This part closes the gear side of a small servo and hangs it in a tray. Datum: centre of the tray's hole pattern on its top face, z up, mm.

Tray: 41×20.5 opening, four 4.5 grommets on 48.8×10. Case below: 40.4×20, with a lip 17.8 wide and 1 high from x −5.5 to 19.1, cut away to a radius of 2.55 round the screws, and 3.23 sockets 1.7 deep at (−17.9,−7.7) and (17.9,7.7), the second a slot 0.2 longer along the diagonal. Thread-forming 1.7 screws rise to z 6.9 at (±17.9,±7.7).

On y 0: bearing 6×10×2.5 from z 9 at x −10.2; bushes 4×1.7 from z 8.3 at x 1.2 and z 8.4 at x 10.4. The 2 mm pin in the first bush rises to z 10.4. Wheels on the first two axes: Ø17.7 to z 4.7, Ø15.4 to z 8.1.

Stop a 2 mm pin, 6.3 off the output axis and reaching z 7.5, 110° either side of −x: 270 N. Bearing load 160 N. The horn starts at z 14. Label: 10×15.8. Dusty, −10 to 50 °C. 100,000 a year.

One moulding has to hold the bearing, both bushes and the tray mounts, so the bearing's load reaches the tray without crossing a seam. Glass-filled nylon is stiff enough at 1 mm walls, 0.85 mm beside the output wheel, and takes thread-forming screws in 1.45 mm pilots. The mould parts at the seam.

The roof follows what lies under it: a shoulder, a raised platform over the wheels, a small step over the outer bush and a boss round the shaft that ends at z 13, below the horn.

The bearing seat is 9.97 mm for a press fit and the bush seats 3.97 mm. A relief above the bearing keeps the roof off its inner ring. The shaft turns free in a 6.3 mm hole, which alone would let dust in: it leaves 0.15 mm open all round, right above the bearing. So an oiled felt washer, 5×9 and 1.5 thick, is slipped over the shaft's end onto the boss before the horn goes on. The horn squeezes it into the 1 mm gap between them; when the shaft rises by its 0.2 mm of end play, the felt is still squeezed by 0.3 mm.

Ears are 2.5 mm thick, each with a sloping rib, and the grommet holes open outward by slots. Hollow 3.2 mm dowels round two diagonal screws enter the sockets. Each stop cradles the pin and joins wall and roof, so the 270 N isn't left to a free-standing post. A shallow framed field takes the label.

The part in build123d (millimetres):

```python
"""Top cover. The tray's top face, z 0 in the brief, is at z 26.4 here; x and y are the same."""

import math
from collections import namedtuple
from build123d import *

CASE_L, CASE_W, CORNER_R = 40.4, 20.0, 1.2  # at the upper seam; fits the 41 x 20.5 cut-out of a standard servo bay
DRAFT = 0.5
UPPER_SEAM = 26.4
SHOULDER = 35.0
LEAD_IN = 0.3
WALL, ROOF, INSIDE_R = 1.0, 1.2, 0.3
SCREW_X, SCREW_Y = 17.9, 7.7
SCREW_PILOT = 1.45
PILOT_TOP = 33.8
POST_R = 1.8
CORNERS = [(sx * SCREW_X, sy * SCREW_Y) for sx in (-1, 1) for sy in (-1, 1)]
DOWELS = [CORNERS[0], CORNERS[3]]  # two hollow dowels round diagonal screws set the top cover on the middle case
DOWEL_D = 3.2
DOWEL_BORE = 1.8
DOWEL_L = 1.4
LAST_CENTRES, CENTRES = 11.4, 9.2
STAGE_3 = (0.4, 9, 37, 0.3, 25, CENTRES, 0.025, 0.045)
STAGE_4 = (0.6, 10, 28, 0.25, 25, LAST_CENTRES, 0.025, 0.025)
OUTPUT_X = -10.2
CENTRE_X = OUTPUT_X + LAST_CENTRES
MOTOR_X = CENTRE_X + CENTRES  # the outer pin stands over the motor
END_PLAY = 0.2  # of each shaft
TRAVEL, OVERRUN = 105, 5  # degrees each way: commanded, and from there to the stops
LEDGE, EDGE_R = 0.4, 0.2
PLATFORM_TOP, PLATFORM_R, PLATFORM_W, PLATFORM_END = 37.0, 9.8, 17.8, 13.9
FIELD_X, FIELD_TOP, FRAME_TOP, FRAME_W = 1.9, 37.25, 37.5, 0.9
PAD_X, PAD_D, PAD_TOP = 1.4, 4.0, 37.8
STEP_R, STEP_TOP = 6.1, 36.3
BOSS_D, BOSS_TOP, CROWN_D, CROWN_TOP, SHAFT_HOLE = 13.0, 38.5, 11.2, 39.4, 6.3  # a felt washer on the crown, under the horn, keeps dust out of the hole
EAR_SPAN, EAR_W, EAR_T, EAR_R = 54.6, 18.2, 2.5, 1.0
MOUNT_L, MOUNT_W, MOUNT_D, MOUNT_SLOT, MOUNT_BEVEL = 48.8, 10.0, 4.5, 2.6, 0.35  # standard servo mounting pattern, for 4.5 grommets
RIB_W, RIB_H, RIB_L = 1.2, 1.5, 6.9
STOP_FOOT, STOP_L, STOP_Y, CRADLE_DEPTH, WHEEL_ROOM = 31.7, 5.0, 3.7, 0.45, 0.3
FIELD_L, FIELD_W, FIELD_MID = PLATFORM_END - FIELD_X - 2 * FRAME_W, PLATFORM_W - 2 * FRAME_W, (FIELD_X + PLATFORM_END) / 2
TOWER_TOP = 29.1
BEARING = (6, 10, 2.5)
UPPER_BEARING_Z = 35.4
SEAT_D = 9.97
RELIEF_D = 8.6
RELIEF_H = 0.3
STOP_PIN_R = 6.3
STOP_PIN_D = 2.06  # over the crests of its knurl
PIN_D = 2.0
PINION_1_L = 2.95
PINION_2_L = 5.5
PINION_3_L = 7.85
BUSH_D = 4.0
BUSH_L = 1.7
BUSH_PROUD = 0.15
BUSH_CHAMFER = 0.15
BUSH_BOSS_D = 6.4
BUSH_GRIP = 0.03  # the bush's knurl stands 0.05 higher and bites into the seat
CENTRE_PIN_Z = 22.0
CENTRE_PIN_L = 14.8
CENTRE_ROOF = CENTRE_PIN_Z + BUSH_L + PINION_1_L + PINION_3_L + END_PLAY
OUTER_ROOF = TOWER_TOP + PINION_2_L + END_PLAY
UP, DOWN = (Align.CENTER, Align.CENTER, Align.MIN), (Align.CENTER, Align.CENTER, Align.MAX)
Gear = namedtuple("Gear", "module teeth shift angle thinning topping")


def involute(angle):
    return math.tan(angle) - angle


def wheel_of(stage):
    """Its profile shift is what the centres leave over."""
    module, pinion_teeth, teeth, pinion_shift, angle, centres, _, thinning = stage
    cut, mean = math.radians(angle), (pinion_teeth + teeth) / 2
    working = math.acos(module * mean * math.cos(cut) / centres)
    shift = mean * (involute(working) - involute(cut)) / math.tan(cut) - pinion_shift
    return Gear(module, teeth, round(shift, 2), angle, thinning, 0)


def tip_d(gear):
    return gear.module * (gear.teeth + 2 + 2 * gear.shift) - gear.topping


def corner_posts(radius):
    """The four corners of the case, each rounded about its screw."""
    size = 4 * radius
    with BuildSketch() as posts:
        with Locations(*[(x + math.copysign(radius, x), y + math.copysign(radius, y)) for x, y in CORNERS]):
            RectangleRounded(size, size, radius)
    return posts.sketch


def level(z):
    return Plane.XY.offset(z)


def outer_edges(part, z):
    """The outlines of the level faces at height z."""
    faces = part.faces().filter_by(Plane.XY).filter_by_position(Axis.Z, z - 0.001, z + 0.001)
    return [edge for face in faces for edge in face.outer_wire().edges()]


def sharp_corners(sketch):
    """The corners of a sketch's outline at which its edges don't run on smoothly."""
    edges = sketch.face().outer_wire().order_edges()
    bends = [one @ 1 for one, other in zip(edges, [*edges[1:], edges[0]]) if (one % 1).get_angle(other % 0) > 10]
    return [corner for corner in sketch.vertices() if any((corner.center() - bend).length < 0.001 for bend in bends)]


def hollow(outline, z, height):
    """A room that rises from an outline at height z, with draft and with its corners rounded."""
    with BuildPart() as room:
        extrude(outline.moved(Pos(Z=z)), amount=height, dir=(0, 0, 1))
        draft(room.faces() - room.faces().filter_by(Plane.XY), level(z), DRAFT)
        fillet(outer_edges(room, z + height), INSIDE_R)
    return room.part


def platform_outline(inset):
    """The raised roof over the gears: round over the output, straight to the label's end."""
    with BuildSketch() as outline:
        with Locations((OUTPUT_X, 0)):
            Circle(PLATFORM_R - inset)
            Rectangle(PLATFORM_END - inset - OUTPUT_X, PLATFORM_W - 2 * inset, align=(Align.MIN, Align.CENTER))
        fillet(outline.vertices().filter_by_position(Axis.X, OUTPUT_X, 0), 3)
        fillet(outline.vertices().group_by(Axis.X)[-1], 0.7)
    return outline.sketch


ceiling, seat_top = PLATFORM_TOP - ROOF, UPPER_BEARING_Z + BEARING[2]
with BuildPart() as cover:
    # Shell, with a small ledge round its shoulder
    with BuildSketch(level(UPPER_SEAM)):
        RectangleRounded(CASE_L, CASE_W, CORNER_R)
    extrude(amount=SHOULDER - LEDGE - UPPER_SEAM, taper=DRAFT)
    fillet(outer_edges(cover, SHOULDER - LEDGE), EDGE_R)
    with BuildSketch(level(SHOULDER - LEDGE)):
        RectangleRounded(CASE_L - 2.4 * LEDGE, CASE_W - 2.4 * LEDGE, CORNER_R - LEDGE)
    extrude(amount=LEDGE)
    fillet(outer_edges(cover, SHOULDER), EDGE_R)
    # Half-round step over the outer bush, and the platform
    with BuildSketch(level(SHOULDER)):
        with Locations((MOTOR_X, 0)):
            Circle(STEP_R)
    extrude(amount=STEP_TOP - SHOULDER)
    fillet(outer_edges(cover, STEP_TOP), EDGE_R)
    with BuildPart() as platform:
        with BuildSketch(level(SHOULDER - 2 * LEDGE)):
            add(platform_outline(0))
        extrude(amount=FRAME_TOP - SHOULDER + 2 * LEDGE)
        with Locations((FIELD_X, 0, PLATFORM_TOP)):
            Box(CASE_L, CASE_L, 1, align=(Align.MAX, Align.CENTER, Align.MIN), mode=Mode.SUBTRACT)
        rim = outer_edges(platform, PLATFORM_TOP) + outer_edges(platform, FRAME_TOP)
        fillet([edge for edge in rim if abs(edge.center().X - FIELD_X) > 0.01], 0.15)
    # Two-step boss round the output, and the pad over the centre pin
    for x, diameter, top in ((OUTPUT_X, BOSS_D, BOSS_TOP), (OUTPUT_X, CROWN_D, CROWN_TOP), (PAD_X, PAD_D, PAD_TOP)):
        with BuildSketch(level(PLATFORM_TOP)):
            with Locations((x, 0)):
                Circle(diameter / 2)
        extrude(amount=top - PLATFORM_TOP)
        fillet(outer_edges(cover, top), EDGE_R)
    # The label's field, in a frame on all four sides; it cuts a flat on the pad
    with BuildSketch(level(FIELD_TOP)):
        with Locations((FIELD_MID, 0)):
            RectangleRounded(FIELD_L, FIELD_W, 0.5)
    extrude(amount=1, mode=Mode.SUBTRACT)
    # Ears with bevelled holes and open slots, and their ribs
    with BuildPart() as ears:
        with BuildSketch(level(UPPER_SEAM)):
            RectangleRounded(EAR_SPAN, EAR_W, EAR_R)
            with GridLocations(MOUNT_L, MOUNT_W, 2, 2):
                Circle(MOUNT_D / 2, mode=Mode.SUBTRACT)
            with GridLocations(EAR_SPAN, MOUNT_W, 2, 2):
                Rectangle(EAR_SPAN - MOUNT_L, MOUNT_SLOT, mode=Mode.SUBTRACT)
        extrude(amount=EAR_T)
        chamfer(outer_edges(ears, UPPER_SEAM + EAR_T), 0.15)
        with Locations(level(UPPER_SEAM + EAR_T)):
            with GridLocations(MOUNT_L, MOUNT_W, 2, 2):
                Cone(MOUNT_D / 2 - 0.1, MOUNT_D / 2 + MOUNT_BEVEL, MOUNT_BEVEL + 0.1, align=DOWN, mode=Mode.SUBTRACT)
    with BuildSketch(Plane.XZ):
        root, top = CASE_L / 2, UPPER_SEAM + EAR_T
        Polygon((-root - RIB_L, top), (root + RIB_L, top), (root - LEDGE, top + RIB_H), (LEDGE - root, top + RIB_H), align=None)
    extrude(amount=RIB_W / 2, both=True)
    # Room for the gears
    with BuildSketch(mode=Mode.PRIVATE) as room:
        Rectangle(CASE_L - 2 * WALL, CASE_W - 2 * WALL)
        add(corner_posts(POST_R), mode=Mode.SUBTRACT)
        fillet(sharp_corners(room), 1.5 * INSIDE_R)
    add(hollow(room.sketch, UPPER_SEAM, SHOULDER - ROOF - UPPER_SEAM), mode=Mode.SUBTRACT)
    with BuildSketch(level(SHOULDER - ROOF)):
        add(platform_outline(ROOF))
        with Locations((CENTRE_X, 0)):
            Circle(tip_d(wheel_of(STAGE_3)) / 2 + WHEEL_ROOM)
    extrude(amount=PLATFORM_TOP - SHOULDER, mode=Mode.SUBTRACT)
    with BuildSketch(level(SHOULDER - ROOF)):
        with Locations((MOTOR_X, 0)):
            Circle(STEP_R - ROOF)
    extrude(amount=STEP_TOP - SHOULDER, mode=Mode.SUBTRACT)
    with Locations((OUTPUT_X, 0, UPPER_SEAM)):
        room_r = tip_d(wheel_of(STAGE_4)) / 2 + WHEEL_ROOM
        Cone(room_r, room_r - 0.05, STOP_FOOT - UPPER_SEAM, align=UP, mode=Mode.SUBTRACT)
    # Two stops for the pin in the output wheel: each cradles the pin, and is a buttress on wall and roof
    with BuildSketch(mode=Mode.PRIVATE) as stops:
        pin_place = Pos(OUTPUT_X, 0) * Rot(Z=180 - TRAVEL - OVERRUN) * Pos(STOP_PIN_R, 0)
        with Locations(pin_place * Pos(0, CRADLE_DEPTH - STOP_PIN_D / 2)):
            Rectangle(CASE_W / 2, STOP_L, align=(Align.CENTER, Align.MAX))
        with Locations(pin_place):
            Circle(STOP_PIN_D / 2, mode=Mode.SUBTRACT)
        for x, diameter in ((OUTPUT_X, SEAT_D), (CENTRE_X, tip_d(wheel_of(STAGE_3)))):
            with Locations((x, 0)):
                Circle(diameter / 2 + WHEEL_ROOM, mode=Mode.SUBTRACT)
        with Locations((0, STOP_Y)):
            Rectangle(CASE_L, CASE_W / 2 - WALL / 2 - STOP_Y, align=(Align.CENTER, Align.MIN), mode=Mode.INTERSECT)
        mirror(about=Plane.XZ)
    with BuildSketch(level(STOP_FOOT)):
        add(stops.sketch)
    extrude(amount=SHOULDER - ROOF / 2 - STOP_FOOT)
    with BuildSketch(level(SHOULDER - ROOF / 2)):
        add(stops.sketch)
        add(platform_outline(ROOF / 2), mode=Mode.INTERSECT)
    extrude(amount=PLATFORM_TOP - SHOULDER)
    # Seats of the upper bearing and of the two pins' bushes
    for x, boss_d, seat_d, foot, top, lead_in in (
        (OUTPUT_X, BOSS_D - 0.4, SEAT_D, UPPER_BEARING_Z - LEAD_IN, seat_top, LEAD_IN),
        (CENTRE_X, BUSH_BOSS_D, BUSH_D - BUSH_GRIP, CENTRE_ROOF + BUSH_PROUD, CENTRE_ROOF + BUSH_L, BUSH_CHAMFER),
        (MOTOR_X, BUSH_BOSS_D, BUSH_D - BUSH_GRIP, OUTER_ROOF + BUSH_PROUD, OUTER_ROOF + BUSH_L, BUSH_CHAMFER),
    ):
        with Locations((x, 0, foot)):
            Cylinder(boss_d / 2, ceiling - foot, align=UP)
            Cylinder(seat_d / 2, top - foot, align=UP, mode=Mode.SUBTRACT)
            Cone(seat_d / 2 + lead_in, seat_d / 2, lead_in, align=UP, mode=Mode.SUBTRACT)
    with Locations((CENTRE_X, 0, CENTRE_PIN_Z + CENTRE_PIN_L + END_PLAY)):
        Cylinder(PIN_D / 2 + 0.1, BUSH_L, align=DOWN, mode=Mode.SUBTRACT)  # the centre pin runs right through its bush
    with Locations((OUTPUT_X, 0, seat_top)):
        Cylinder(RELIEF_D / 2, RELIEF_H, align=UP, mode=Mode.SUBTRACT)
        Cylinder(SHAFT_HOLE / 2, CROWN_TOP - seat_top, align=UP, mode=Mode.SUBTRACT)
    # Hollow dowels, and the pilot holes of the case screws
    with Locations(*[(x, y, UPPER_SEAM) for x, y in DOWELS]):
        Cylinder(DOWEL_D / 2, DOWEL_L, align=DOWN)
    chamfer(outer_edges(cover, UPPER_SEAM - DOWEL_L), LEAD_IN)
    with Locations(*[(x, y, UPPER_SEAM) for x, y in CORNERS]):
        Cylinder(DOWEL_BORE / 2, DOWEL_L, align=DOWN, mode=Mode.SUBTRACT)
        Cylinder(SCREW_PILOT / 2, PILOT_TOP - UPPER_SEAM, align=UP, mode=Mode.SUBTRACT)
        Cone(DOWEL_BORE / 2, SCREW_PILOT / 2, 0.5, align=UP, mode=Mode.SUBTRACT)

result = cover.part
```
